Design the lock that holds a fitting on a stand's upright.

- It grips a vertical rod of 10 mm and must set the fitting square to it.
- An M6 x 1 screw with a flat tip 4.8 mm across does the clamping, square to the rod. It gets 1 N m by hand, which is 833 N.
- With the screw run back, the rod must leave sideways.
- On the side away from the screw, two pieces in three have a 6 mm wire arm joined on, pointing straight away from the rod; the third carries the lock of a 7 mm rod there.
- The same piece, turned on its side with its opening upward, must also take a 7 mm rod. When loose, that rod lies on the bottom and must still face the screw's tip.
- Along the rod it may take 25 mm.
- 90,000 a year, and 30,000 more for the 7 mm rod. Wiped with water and ethanol.

At 120,000 a year in all, a progressive die is worth its cost, so the boss is one strip of 4 mm S355MC bent to a G: lip, V seat, back and lug. This grade bends at half its thickness, 2 mm, so it takes the 3.2 mm bends; plain S355 could crack there.

The V has an included angle of 80 degrees and is 22 mm tall. Its two long contact lines square the fitting. Both rods touch its flat flanks, not the 3.2 mm bend.

The back lies 5.5 mm from the screw's axis. The 10 mm rod clears it by 0.5 mm. A 7 mm rod lying on it is 2 mm off the axis, still within the tip's 2.4 mm radius.

The gauge gives the tapped lug four turns of thread. At 833 N the inside of the lug's bend carries about 190 MPa, against 355 MPa at yield. Between lip and lug the mouth is 16 mm wide, which lets the 10 mm rod out.

The back tapers to an 18 mm lug with a round end. Plating follows once the arm or the other lock is welded on.

CAD program (build123d, mm):

```python
"""Boss."""

from math import cos, radians, sin, tan
from build123d import *

ROD_D = 10
BOSS_T, BOSS_BEND_R = 4, 3.2  # the strip's gauge gives the lug four turns of thread
SEAT_W, LUG_W = 22, 18
VEE = 40  # half the seat's angle
LIP_L, LIP_R = 8.5, 2
FLUTE_Z, FLUTE_L, FLUTE_W, FLUTE_H = 5.5, 7, 2, 0.2  # two coined flutes on the lip
BACK_Y, LUG_X = 5.5, 18  # inner faces, from the upright's axis; a 7 mm rod that lies on the back still faces the screw's tip
VEE_X = ROD_D / 2 / sin(radians(VEE))  # where the seat's flanks would meet
BEND_X = VEE_X - BOSS_BEND_R / sin(radians(VEE))
KNEE_X = VEE_X - BACK_Y / tan(radians(VEE))  # where flank and back would meet
BACK_FROM, BACK_TO = KNEE_X - BOSS_BEND_R * tan(radians(VEE / 2)), BOSS_BEND_R - LUG_X
SCREW_D = 6


def polar(length, angle):
    return Vector(length * cos(radians(angle)), length * sin(radians(angle)))


lip = Vector(BEND_X, 0) + polar(BOSS_BEND_R, 90 - VEE) + polar(LIP_L, 180 - VEE)
with BuildPart() as boss:
    with BuildSketch():
        with BuildLine():
            FilletPolyline(lip, (VEE_X, 0), (KNEE_X, -BACK_Y), (-LUG_X, -BACK_Y), (-LUG_X, LUG_W / 2), radius=BOSS_BEND_R)
            offset(amount=BOSS_T, side=Side.LEFT)
        make_face()
    extrude(amount=SEAT_W / 2, both=True)
    fillet(boss.edges().filter_by(Axis((0, 0, 0), polar(1, 90 - VEE))).group_by(Axis.Y)[-1], LIP_R)
    with BuildSketch(Plane.XZ):  # the back tapers to the lug
        Polygon((BACK_FROM, SEAT_W / 2), (-LUG_X - BOSS_T, SEAT_W / 2), (-LUG_X - BOSS_T, LUG_W / 2), (BACK_TO, LUG_W / 2), align=None)
        mirror(about=Plane.XZ)
    extrude(amount=BACK_Y + BOSS_T, mode=Mode.SUBTRACT)
    with BuildSketch(Plane.YZ.offset(-LUG_X)):  # the lug's round end
        Rectangle(LUG_W, SEAT_W, align=(Align.MIN, Align.CENTER))
        Circle(LUG_W / 2, mode=Mode.SUBTRACT)
    extrude(amount=-BOSS_T, mode=Mode.SUBTRACT)
    with Locations(Plane.YZ):  # the screw's thread
        Cylinder(SCREW_D / 2, LUG_X + BOSS_T, align=(Align.CENTER, Align.CENTER, Align.MAX), mode=Mode.SUBTRACT)
    with BuildSketch(Plane(lip + polar(LIP_L / 2, -VEE), x_dir=polar(1, -VEE), z_dir=polar(1, 90 - VEE)).offset(BOSS_T)):  # the flutes
        with GridLocations(0, 2 * FLUTE_Z, 1, 2):
            SlotOverall(FLUTE_L, FLUTE_W)
    extrude(amount=-FLUTE_H, mode=Mode.SUBTRACT)

result = boss.part
```
